This rail joins the two front legs of a 1:12 wooden chair, directly under the seat, and holds up the seat's front edge. Production is 24 a year.

Measure from the chair's middle plane (x), the legs' front faces (y, rearwards) and the seat's underside (z, downwards).

- The legs' inner faces are at x ±13.57. Each leg will get a pocket to suit your section, with its floor at x ±14.65.
- The rail is centred on y 1.2. Leave at least 0.6 mm of leg in front of it. Another rail's pocket reaches forward to y 2.3, and 0.5 mm of wood must stay between the two.
- The seat is glued to the rail's top, at z 0. The next rail down starts at z 11.3.

A fingertip may put 10 N on the middle of the span. The chair lives in heated rooms, and the front of this rail is in plain view.

With 10 N in the middle of a 27.1 mm clear span, the bending moment is 68 N·mm. The legs leave room for little more than 1 mm of thickness, so strength has to come from height. An oak strip 3.8 × 1 mm has 2.4 mm³ of section modulus and sees 28 N/mm², about a third of what oak bears. At 2.1 mm high it would see over 90 and could break.

The strip is 29.3 mm long and goes into both pockets whole. Shoulders would only thin a 1 mm end, and without them the sawn length sets the distance between the legs.

It is sawn from 1 mm sheet against a stop, then tumbled in grit. That eases all edges by 0.2 mm, which leads the ends into their pockets and leaves room for spare glue.

CAD program (CadQuery, mm):

```python
"""Front apron, centred on the origin with z up; its middle lies at x 0, y 1.2, z 1.9 in the brief's measure."""

import cadquery as cq
from math import radians, sin

LEG = 3.4
BACK_R, TOE = 61, 14.5  # the chair's back posts stand on this arc, so far to each side; the front legs stand straight ahead of them
ARRIS = 0.2
STRIP_T = 1
APRON_H = 3.8
LEG_MORTISE_D = 1.1
LEG_X = BACK_R * sin(radians(TOE))
FRONT_L = round(2 * (LEG_X + LEG_MORTISE_D) - LEG, 1)
length = FRONT_L
width = APRON_H

result = cq.Workplane("XY").box(length, STRIP_T, width).edges().fillet(ARRIS)
```
